- Datum: the fuse tube's axis at its lower end; x along the tube, z up, holder closed.
- Role: ties a 30 mm glass-epoxy tube to the folding link under it, and gives the release catch something to hold.
- Tube: two seats for set screws on its top, 4.2 mm wide and 1 mm deep, at x = 11 and 28 mm.
- Pivot: a rivet across the tube at x = 24, z = -29 mm, with a 7.9 mm shoulder that ends in a 6 mm shank.
- Folding link: a 20 mm lug on the pivot, between side plates 26 mm apart. This part has to fit in the gaps.
- Closed rest: a face from (1.7, -50.1) to (11.9, -42.9) mm.
- Catch: two hooks press down towards that face, 14 mm above it, between (-10.9, -41.8) and (-6.8, -38.9) mm.
- Folded by 40 degrees, it must stop on a face from (28.5, -48.7) to (40.1, -51.9) mm.
- Drop: about 140 N·m about the pivot, on to the closed rest.
- Outdoors, 3,000 a year.

Between lug and side plates there are 3 mm on each side. A 2 mm ear fits there with 0.5 mm of play on both faces, and that sets the whole part: one band of 2 mm S355, laser-cut, formed round a mandrel and galvanised.

The band is 35 mm long and lies on the tube's flanks. Above it rises into a hollow ridge, 16 mm wide, with two M4 threads. Set screws there press the tube down into the band's narrowing waist, while the bond cures and afterwards.

Below, the band runs into two ears, 25 mm over their outsides. Each has a finger that rests on the closed face and fills the 14 mm up to the hook. The drop's 140 N·m, at up to 30 mm from the pivot, puts at least 4.6 kN on the two fingers, so they are broad at the foot. The ears' lower edge is cut to meet the other face after 40 degrees. One ear has an 8 mm hole for the rivet's shoulder, the other 6 mm for its shank. Both are reamed, and the M4 threads tapped, after galvanising: some 0.05 mm of zinc on the hole's wall would use up the shoulder's 0.1 mm of play.

CAD program (OpenSCAD, mm):

```openscad
// Hinge ferrule. A band folded round the tube. The rivet ties its ears, and two set screws in the ridge press the tube into its waist.

$fn = 96;
eps = 0.01;

TILT = 5;
SOCKET_D = 30.3;
BAND_T = 2;
BAND_FROM = 2;
BAND_TO = 37;
RIDGE_W = 16;
RIDGE_H = 25;
RIDGE_SCREWS = [11, 28];
WRAP_UP = 50;  // the hinge ferrule's band lies on the tube between these angles
WRAP_DOWN = -34;
PIVOT_X = 24;
PIVOT_DROP = 29;
PIVOT_D = 8;
EAR_W = 25;
EAR_TOP = -17;
EAR_WAIST = [6, -24];
SHANK_HOLE = 6;
PIVOT = [30, 31];
FOLD = 40;
BRIDGE_ANGLE = 40;  // the bridge is the part of the folding link that the fingers rest on
BRIDGE_TO = 25;
BRIDGE_T = 17;
FINGER_FOOT = 12.5;
FINGER_TIP = 7;
FINGER_T = 14;
HOOK_GRIP = 5;

function turn(v, angle) =
    [v.x * cos(angle) - v.y * sin(angle), v.x * sin(angle) + v.y * cos(angle)];

// A point (x, z) of the side view: so far along a direction, and so far to the left of it.
function along(length, angle, left = 0) = turn([length, left], angle);

// A point along and above the folding link's bridge, as the hinge ferrule sees it.
function finger(x, z, fold = 0) =
    turn(along(x, BRIDGE_ANGLE, z) - PIVOT, fold - TILT) + [PIVOT_X, -PIVOT_DROP];

function unit(v) = v / norm(v);

// The arc of radius r that rounds corner p between its neighbours a and b.
function arc(a, p, b, r) =
    let (
        u = unit(a - p),
        v = unit(b - p),
        half = acos(u * v) / 2,
        centre = p + unit(u + v) * r / sin(half),
        start = p + u * r / tan(half) - centre,
        sweep = -sign(cross(u, v)) * (180 - 2 * half),
        steps = ceil($fn * abs(sweep) / 360)
    )
    [for (i = [0 : steps]) centre + turn(start, sweep * i / steps)];

// An outline from a list of [corner, radius].
function rounded(corners) =
    let (n = len(corners))
    [for (i = [0 : n - 1])
        let (p = corners[i][0], r = corners[i][1])
        each r == 0 ? [p] : arc(corners[(i + n - 1) % n][0], p, corners[(i + 1) % n][0], r)];

// Height at which the tangent to a circle of radius r, touching it at an angle, passes x.
function tangent_height(x, r, angle) = (r - x * cos(angle)) / sin(angle);

// Half of the band's line (y, z), from the top of the ridge to the ear, so far out from its inner face.
function band_path(out) =
    let (
        tube = SOCKET_D / 2 + out,
        top = RIDGE_H - BAND_T + out,
        wall = RIDGE_W / 2 - BAND_T + out,
        ear = EAR_W / 2 - BAND_T + out
    )
    [
        [[-eps, top], 0],
        [[wall, top], BAND_T + out],
        [[wall, tangent_height(wall, tube, WRAP_UP)], 2 * BAND_T - out],
        [along(tube / cos((WRAP_UP - WRAP_DOWN) / 2), (WRAP_UP + WRAP_DOWN) / 2), tube],
        [[ear, tangent_height(ear, tube, WRAP_DOWN)], 2 * BAND_T - out],
        [[ear, EAR_TOP], 0]
    ];

module half_band() {
    outer = band_path(BAND_T);
    inner = band_path(0);
    polygon(rounded(concat(outer, [for (i = [len(inner) - 1 : -1 : 0]) inner[i]])));
}

module ferrule_ear() {
    // Its finger lies between the folding link's bridge and the catch's hook. Folded, its lower edge meets the bridge's end
    tip = [
        finger(FINGER_TIP + HOOK_GRIP + 3, FINGER_T),
        finger(FINGER_TIP, FINGER_T),
        finger(FINGER_TIP, FINGER_T - 4)
    ];
    crook = finger(BRIDGE_TO + 2, 0);
    land = [for (z = [-5, -BRIDGE_T]) finger(BRIDGE_TO, z, FOLD)];
    slope = land[1] - land[0];
    corner = land[0] + slope * (BAND_TO - land[0].x) / slope.x;
    polygon(rounded([
        [[BAND_FROM, EAR_TOP + eps], 0],
        [[BAND_FROM, EAR_TOP], 0],
        [EAR_WAIST, 4],
        [tip[0], 4],
        [tip[1], 2],
        [tip[2], 0],
        [finger(FINGER_FOOT, 0), 2],
        [crook, 4],
        [land[0], 0],
        [corner, 4],
        [[BAND_TO, EAR_TOP + eps], 0]
    ]));
}

module half_ferrule() {
    translate([BAND_FROM, 0, 0])
        rotate([90, 0, 90])
            linear_extrude(BAND_TO - BAND_FROM)
                half_band();
    translate([0, EAR_W / 2, 0])
        rotate([90, 0, 0])
            linear_extrude(BAND_T)
                ferrule_ear();
}

module ferrule() {
    difference() {
        union() {
            half_ferrule();
            mirror([0, 1, 0]) half_ferrule();
        }

        // The rivet's holes: the shank's size through both ears, widened in one for the shoulder
        translate([PIVOT_X, 0, -PIVOT_DROP])
            rotate([90, 0, 0]) {
                cylinder(d = SHANK_HOLE, h = EAR_W + 2 * eps, center = true);
                translate([0, 0, EAR_W / 2 - BAND_T - eps])
                    cylinder(d = PIVOT_D, h = BAND_T + 2 * eps);
            }

        for (x = RIDGE_SCREWS)
            translate([x, 0, RIDGE_H - BAND_T - eps])
                cylinder(d = 4, h = BAND_T + 2 * eps);  // M4
    }
}

ferrule();
```
